The lid of a parts washer is held up by a folding stay with a knee. This part is the short arm between the wall bracket and the knee; 20,000 are needed a year.

- It turns on two 5 mm pins, 60 mm apart.
- Wall end: it swings inside a bracket 17 mm wide, whose back is 17 mm from the pin.
- Knee end: it works inside the long arm, a channel 17 mm wide inside, whose web is 11 mm from the pin. The arm's end must pass that web as the knee folds.
- The long arm's tail locks the knee by landing on this arm, 18 mm from the knee pin and 7.5 mm in front of the line through both pins.
- A coil spring 11.9 mm wide sits on the knee pin between this arm's sides. Its toe presses forward on the arm 25 mm from the pin.
- Load: 73 N of thrust from the lid, 307 N of tension when the lid is pulled.
- Oily splashes reach it.

Both neighbours are 17 mm wide inside, and a spring must fit between this arm's own sides. A channel does both. Folded from 1.5 mm DC01 to 16 mm outside, it has 0.5 mm of room on each side and 13 mm inside for the 11.9 mm spring.

The web's outer face is 7.5 mm from the pin line, where the long arm's tail lands. Its inner face takes the spring's toe.

The arm ends 7 mm beyond each pin. The web's corner then swings 10.3 mm from the pin and passes the long arm's web at 11 mm.

Under the 307 N pull, each pin presses on two sides with 307 / (2 x 5 x 1.5) = 20 MPa, so the sheet is thick enough. The holes are 5.5 mm, which leaves the pins free to turn after powder coating.

A progressive die pierces, cuts and bends the arm.

The model, in CadQuery:

```python
"""Lower arm."""

import cadquery as cq

STAY_T = 1.5
STAY_R = 1.2
PIN_HOLE = 5.5
LOWER_W = 16
LOWER_L, LOWER_PIN, LOWER_EDGE = 60, 7.5, 6.5
LOWER_END, LOWER_CORNER = 7, 6
LOWER_HOLES = [(LOWER_PIN, 0), (LOWER_PIN, LOWER_L)]

depth = LOWER_PIN + LOWER_EDGE
length = LOWER_L + 2 * LOWER_END

# the inside of the bent sheet, open towards +Y
inside = (
    cq.Workplane("XY", origin=(0, STAY_T, -LOWER_END))
    .box(LOWER_W - 2 * STAY_T, depth, length, centered=(True, False, False))
    .edges("|Z and <Y")
    .fillet(STAY_R)
)

pins = cq.Workplane("YZ").pushPoints(LOWER_HOLES).circle(PIN_HOLE / 2).extrude(LOWER_W, both=True)

result = (
    cq.Workplane("XY", origin=(0, 0, -LOWER_END))
    .box(LOWER_W, depth, length, centered=(True, False, False))
    .edges("|Z and <Y")
    .fillet(STAY_R + STAY_T)
    .edges("|X and >Y")
    .fillet(LOWER_CORNER)
    .cut(inside)
    .cut(pins)
)
```
